In a robot's wrist, a short cross shaft has a mitre gear at its inner end and a belt pulley at its outer end, and this part holds it in the wrist's fork. All distances run from the gear's cone apex: the gear's back is at 26 mm, a Ø18 seal track runs to a shoulder at 38, then the shaft is Ø15, and the pulley starts at 86. The fork offers a Ø52 bore up to a face at 72, with four M5 threads on a 65 mm circle and an Ø80 recess outside it. Bearings are 15 × 32 × 9 and the lip seal is 18 × 35 × 7. Teeth push with up to 460 N at 20 mm; the gear's mesh is set by rings 0.3 to 0.8 mm thick on the fork's face, and grease must stay in. A year's robots take 600.

I want the two bearings as far apart as the room allows. They sit at 38 to 47 and 77 to 86 mm, 39 mm between centres, so the overhung gear's teeth alone put 460 × 61.5 / 39 = 725 N on the inner one. A Ø27 land between them stops both outer rings.

The seal goes into a Ø35 seat at the inner mouth, next to the grease. Outside, a spigot of Ø51.96 fits the fork's bore, and a groove near the flange takes an O-ring, so grease can't pass round the part either.

The Ø78 flange starts at 72.5 mm, which allows for a 0.5 mm ring; a thinner or thicker one moves the gear in or out. The flange is 7.5 mm thick with four 5.5 mm holes. Past it a Ø44 neck clears the screw heads and leaves 6 mm round the outer bearing.

Everything is round, so it is turned from 6061-T6 and bored from both ends, and the holes are drilled in a jig.

CAD program (build123d, mm):

```python
"""Cartridge."""

from math import cos, radians, sin, tan
from typing import NamedTuple
from build123d import *

SLIP = 0.04
PITCH = {3: 0.5, 4: 0.7, 5: 0.8, 6: 1, 8: 1.25, 10: 1.5, 12: 1.75, 16: 2, 20: 2.5}
CLEAR = {3: 3.4, 4: 4.5, 5: 5.5, 6: 6.6, 8: 9, 10: 11, 12: 13.5, 20: 22}
POINT = tan(radians(20))
FORK_SIDE = 86
SWING_SIDE = 51
MITRE_BACK = 29
CARTRIDGE_D = 52
CARTRIDGE_PCD = 65
CARTRIDGE_FLANGE = (72, 80)
SEALS = {15: (15, 21, 3), 18: (18, 35, 7), 25: (25, 62, 7), 35: (35, 62, 7)}  # lip seals of the wrist's gear chambers, by their track
SEAL_AT = {15: 24, 18: 30, 25: 56, 35: 55}  # from the apex of the gear
SPIGOT_RING = (49, 2)
SHIM = 0.5  # shims set the mesh of each mitre gear; they are picked from 0.3 to 0.8 thick
BEARINGS = {"6002": (15, 32, 9), "6902": (15, 28, 7), "6205": (25, 52, 15), "3205": (25, 52, 20.6), "3006": (30, 55, 19), "61701": (12, 18, 4), "61705": (25, 32, 4),
            "61908": (40, 62, 12), "61910": (50, 72, 12), "61816": (80, 100, 10)}


def polar(r, angle):
    return r * cos(radians(angle)), r * sin(radians(angle))


def circle_of(d, count, start=0):
    return [polar(d / 2, start + 360 * k / count) for k in range(count)]


def spun(points, plane=Plane.XY, mode=Mode.ADD, blend=0, coves=()):
    """Revolves an outline of (radius, z) about the plane's normal; blend rounds its corners off the axis, but for the coves, each a corner with a radius of its own."""
    side = Plane(plane.origin, plane.x_dir, -plane.y_dir)
    with BuildSketch(mode=Mode.PRIVATE) as outline:
        with BuildLine():
            Polyline(*points, close=True)
        make_face()
        if blend:
            fillet([v for v in outline.vertices() if v.X > 0 and (round(v.X), round(v.Y)) not in dict(coves)], blend)
        for corner, r in coves:
            fillet(outline.vertices().sort_by_distance(Vector(corner))[0], r)
    return revolve(side * outline.sketch.face(), Axis(plane.origin, plane.z_dir), mode=mode)


def sleeve(bore, d, z0, z1, mode=Mode.ADD, plane=Plane.XY):
    return spun([(bore / 2, z0), (d / 2, z0), (d / 2, z1), (bore / 2, z1)], plane, mode)


class Undercut(NamedTuple):
    """A groove from a wall of diameter start to diameter end, depth below the face."""
    face: Plane
    start: float
    end: float
    depth: float
    width: float

    def cut(self):
        sleeve(*sorted((self.start, self.end)), -self.depth - self.width, -self.depth, Mode.SUBTRACT, self.face)


class Holes(NamedTuple):
    """A pattern of drilled, reamed or tapped holes; sink is a counterbore or spot face (diameter, depth), cone a countersink's diameter."""
    face: Plane
    spots: list
    d: float
    depth: float
    kind: str = "drill"
    sink: tuple = (0, 0)
    over: float = 0
    fine: float = 0
    drilled: float = 0
    point: float = POINT
    cone: float = 0

    @property
    def pitch(self):
        return self.fine or PITCH[self.d]

    @property
    def pilot(self):
        """Diameter and full depth of the drilled hole."""
        if self.kind == "tap":
            core = self.d - self.pitch
            return round(core + 0.01, 1) if core < 13 else round(core * 2) / 2, self.drilled or self.depth + 3 * self.pitch
        return (round(self.d - (0.2 if self.d < 13 else 0.5), 1), self.drilled or self.depth + 2) if self.kind == "ream" else (self.d, self.depth)

    def cut(self):
        (core, deep), r, (sink, sunk) = self.pilot, self.d / 2, self.sink
        points = [(0, -deep - core / 2 * self.point * (core <= 25)), (core / 2, -deep)]
        points += [(core / 2, -self.depth), (r, -self.depth)] * (self.kind != "drill")
        points += [(r, -sunk), (sink / 2, -sunk), (sink / 2, self.over)] if sink else [(r, r - self.cone / 2), (self.cone / 2, 0)] if self.cone else [(r, self.over)]
        tool = spun([*dict.fromkeys(points), (0, self.over)], mode=Mode.PRIVATE)
        add([tool.moved(self.face.location * Pos(*spot)) for spot in self.spots], mode=Mode.SUBTRACT)

    def places(self, lift=0):
        """Where the screws' heads bear, lift above the face or the counterbore's floor."""
        return [self.face.location * Pos(*spot, lift - self.sink[1]) for spot in self.spots]

    def threads(self):
        return [{"male": False, "d": self.d, "pitch": self.pitch, "from": list(a.position), "to": list(b.position)}
                for a, b in zip(self.places(), self.places(self.sink[1] - self.depth))]


def machine(*features):
    for feature in features:
        feature.cut()


def stepped(start, *steps):
    """(radius, z) along a run of (diameter, end) steps."""
    ends = [start, *(end for _, end in steps)]
    return [point for (d, end), begin in zip(steps, ends) for point in ((d / 2, begin), (d / 2, end))]


def turned(outside, inside=None, edge=0.5):
    """The closed outline of a turned piece, with a lead-in chamfer on each square outer corner."""
    points = outside + (inside or [(0, outside[0][1]), (0, outside[-1][1])])[::-1]
    outline = []
    for k, here in enumerate(points):
        a, b = Vector(*points[k - 1]) - Vector(*here), Vector(*points[(k + 1) % len(points)]) - Vector(*here)
        drilled = k >= len(outside) and here[0] < 7.4
        if not drilled and abs(a.dot(b)) < 1e-6 and b.cross(a).Z > 0 and min(a.length, b.length) > 2.2 * edge:
            outline += [tuple(Vector(*here) + way.normalized() * edge)[:2] for way in (a, b)]
        else:
            outline.append(here)
    return outline


CARTRIDGE_SPOTS = circle_of(CARTRIDGE_PCD, 4, 45)
CROSS_HUB = 18
INNER_BEARING_AT = 38
OUTER_BEARING_AT = FORK_SIDE - BEARINGS["6002"][2]


def cartridge_outline(seat, *flange):
    (_, d, width), (_, seal_d, seal) = BEARINGS["6002"], SEALS[CROSS_HUB]
    end = OUTER_BEARING_AT + width
    return turned(stepped(MITRE_BACK, (CARTRIDGE_D - SLIP, seat + SHIM), *flange, (44, end)),
                  stepped(MITRE_BACK, (seal_d, SEAL_AT[CROSS_HUB] + seal), (d, INNER_BEARING_AT + width), (d - 5, OUTER_BEARING_AT), (d, end)))


def spigot_groove(seat):
    return Undercut(Plane.XY.offset(seat - 6), CARTRIDGE_D + 1, SPIGOT_RING[0], 0, 2.65)


CARTRIDGE = cartridge_outline(CARTRIDGE_FLANGE[0], (78, CARTRIDGE_FLANGE[1]))
CARTRIDGE_HOLES, TRUNNION_HOLES = (Holes(Plane.XY.offset(CARTRIDGE_FLANGE[1]), CARTRIDGE_SPOTS, CLEAR[5], CARTRIDGE_FLANGE[1] - seat + 1) for seat in (CARTRIDGE_FLANGE[0], SWING_SIDE))
CARTRIDGE_GROOVE = spigot_groove(CARTRIDGE_FLANGE[0])


def lathe_piece(outline, *features):
    with BuildPart() as piece:
        spun(outline)
        machine(*features)
    return piece.part


result = lathe_piece(CARTRIDGE, CARTRIDGE_GROOVE, CARTRIDGE_HOLES)
```
